Four of these, set at quarter turns round one vertical gear, fold the arms of a quadcopter, so forty are needed a year. With the gear's axis as origin, the arm as x and the plate above as z = 0, the gear (module 1, 20°, 16 mm pitch radius, 6 mm face) drives it along y = −16, a guide backs it at y = −20.33, and it turns an 11 mm wide gear of module 1 whose top pitch line lies at z = −4.5, 57 mm out; lugs 11.3 mm apart flank that end from x = 45.6, a block fills x 20.3 to 26.8 and y ±10, and a cover lies at z = −8.4. It slides 14.5 mm outward in grease under 64 N, and a hard landing presses it inward with about 650 N.

The two gears need teeth facing in different directions and 16 mm apart sideways, so the piece is a narrow upright rack, a crank and a wide pad with teeth on its underside. Made as one, it has no joint to work loose.

The crank's inner face lies at x = 26.8, directly behind the pad. A landing therefore goes straight into the block: 650 N on about 15 × 8 mm is 5.4 MPa, which even a plastic block bears. The pad is 11 mm wide, with 0.3 mm of room between the lugs.

Behind its last tooth the rack drops to a neck 3 mm thick. Without that, the tail of the next rack would hit it; drawn in, they pass with 0.35 mm. Under the drive the neck is the weakest section. I estimate 63 MPa there at 64 N, still to be tested. A landing loads the pad more: over a tooth gap it is only 3.17 mm thick, and 650 N acting 2.8 mm below the middle of that gives up to about 120 MPa. 7075 yields near 500. It is milled from flat bar, and its teeth are cut on a rack cutter. It stays bare and depends on the grease against wear.

CAD program (CadQuery, mm):

```python
"""Double rack. A narrow rack for the centre gear, cranked to a wide one for the arm's gear; its top face is at z = 0, which is 0.08 below the plate."""

import math
import cadquery as cq

ROOT = 57  # centre gear's axis to the arm gear's axis
BAR_W = 18
TONGUE = 11
FIT = 0.08
MODULE, PRESSURE = 1, 20
PITCH, ADDENDUM, DEDENDUM = math.pi * MODULE, MODULE, 1.25 * MODULE
GEAR_TEETH, SECTOR_TEETH = 32, 23
GEAR_R, SECTOR_R = GEAR_TEETH * MODULE / 2, SECTOR_TEETH * MODULE / 2
RACK_BACKLASH = 0.05
RACK_H, RACK_BACK, RACK_TAIL, RACK_LAND, RACK_NECK = 8, 20.25, 16.9, 9.5, 14
CRANK_X, CRANK_T, CRANK_R, PAD_R, PAD_END = 26.8, 4, 8, 2, 60.2
RACK_GAPS = [(k + 0.5) * PITCH for k in range(-6, 3)]
PAD_GAPS = [ROOT + k * PITCH for k in range(-7, 2)]
PLATE_Z = 16  # the plate's underside, above the arm gear's axis
RACK_TOP = PLATE_Z - FIT
PAD_PITCH_Z = SECTOR_R - RACK_TOP  # from the rack's top face


def rack_gaps(plane, middles):
    """Gaps between rack teeth that point to +y from a pitch line on the plane's x axis."""
    half, slope = (PITCH / 2 + RACK_BACKLASH) / 2, math.tan(math.radians(PRESSURE))
    root, tip = half - DEDENDUM * slope, half + ADDENDUM * slope
    gaps = cq.Workplane(plane)
    for x in middles:
        gaps = gaps.polyline([(x - root, -DEDENDUM), (x + root, -DEDENDUM), (x + tip, ADDENDUM), (x - tip, ADDENDUM)]).close()
    return gaps


def rack_blank():
    tip, root, front = ADDENDUM - GEAR_R, -GEAR_R - DEDENDUM, CRANK_X + CRANK_T
    blank = (
        cq.Workplane("XY")
        .polyline([
            (-RACK_TAIL, -RACK_BACK),
            (front, -RACK_BACK),
            (front, -TONGUE / 2),
            (PAD_END, -TONGUE / 2),
            (PAD_END, TONGUE / 2),
            (CRANK_X, TONGUE / 2),
            (CRANK_X, root),
            (RACK_NECK, root),
            (RACK_LAND, tip),
            (-RACK_TAIL, tip),
        ])
        .close()
        .extrude(-RACK_H)
    )
    for (x, y), radius in (((front, -RACK_BACK), CRANK_R), ((CRANK_X, root), CRANK_R - CRANK_T), ((front, -TONGUE / 2), PAD_R)):
        blank = blank.edges(cq.selectors.NearestToPointSelector((x, y, -RACK_H / 2))).fillet(radius)
    return blank


under_pad = cq.Workplane("XY", origin=(CRANK_X + CRANK_T, 0, PAD_PITCH_Z - ADDENDUM - RACK_H)).box(
    PAD_END, BAR_W, RACK_H, centered=(False, True, False)
)
gear_plane = cq.Plane(origin=(0, -GEAR_R, 0), xDir=(1, 0, 0), normal=(0, 0, 1))
pad_plane = cq.Plane(origin=(0, 0, PAD_PITCH_Z), xDir=(1, 0, 0), normal=(0, 1, 0))

result = (
    rack_blank()
    .cut(under_pad)
    .cut(rack_gaps(gear_plane, RACK_GAPS).extrude(-RACK_H))
    .cut(rack_gaps(pad_plane, PAD_GAPS).extrude(BAR_W / 2, both=True))
)
```
